This part closes the mains connection room on the underside of a waffle iron's base. Measure from the worktop, z = 0, and the iron's axis.
- The room's wall ends at z = 4. Its outline is 64 × 69 mm, centred on (0, -111); inside it is 60 × 65 mm.
- Two posts in the room end at z = 7, at (22, -137) and (-22, -88). They take 3 mm tapping screws with pan heads 5.6 mm across and 2.4 mm high.
- A cord grommet sits in a 9 mm wide notch in the wall at y = -77.25. The notch is open downward, widening to 9.7 mm at z = 4, and the grommet's groove has its lowest point at z = 8. The cover must keep it from dropping out.
- Nothing may touch the worktop.
- 230 V inside, a heated body above, wiped from outside; opened only with a tool.
- 60,000 a year.

The screws decide the shape. A plain 2.5 mm plate on the wall ends at z = 1.5, and a 2.4 mm screw head below it would reach z = -0.9, into the worktop. So the plate rises into two cups that meet the posts at z = 7. The heads sit inside them and end at z = 2.1, above the plate's lower face.

The plate is 65 × 70 mm, which covers the wall all round. A tongue 9 mm wide rises 4 mm from its inner face to z = 8, where it holds the grommet up in the notch.

Phenolic insulates and stays stiff in the warmth under the body. Compression moulding with the parting at the inner face suits it: the cups, recesses and edges all taper from there, and no slide is needed.

The part in CadQuery (millimetres):

```python
"""Cover."""

from math import radians, tan
import cadquery as cq

WALL = 2.5
ROOM_W, ROOM_Y, ROOM_Z = 65, (-146, -76), 4  # the room for the cord's connection
COVER_SCREWS, COVER_CUP = [(22, -137), (-22, -88)], 7
CORD_Z = 12.5
GROMMET_R = 4.5


def post(at, d, z0, z1, draft=1):
    """A round post, d across at z0, that narrows toward z1."""
    tip = d / 2 - abs(z1 - z0) * tan(radians(draft))
    return (
        cq.Workplane("XZ")
        .polyline([(0, z0), (d / 2, z0), (tip, z1), (0, z1)])
        .close()
        .revolve(360, (0, 0, 0), (0, 1, 0))
        .translate((*at, 0))
    )


plate = cq.Sketch().rect(ROOM_W, ROOM_Y[1] - ROOM_Y[0]).vertices().fillet(4.5)
part = (
    cq.Workplane("XY", origin=(0, sum(ROOM_Y) / 2, ROOM_Z))
    .placeSketch(plate)
    .extrude(-WALL, taper=2)
)
rib = (  # holds the grommet up in its notch
    cq.Workplane("XY", origin=(0, ROOM_Y[1] - WALL / 2, ROOM_Z))
    .rect(2 * GROMMET_R, 2)
    .extrude(CORD_Z - GROMMET_R - ROOM_Z, taper=2)
)
part = part.union(rib)
for at in COVER_SCREWS:
    part = (
        part.union(post(at, 11, ROOM_Z, COVER_CUP, 3))
        .cut(post(at, 7.2, 0, COVER_CUP - WALL, 3))
        .cut(post(at, 3.6, 0, COVER_CUP))
    )

result = part
```
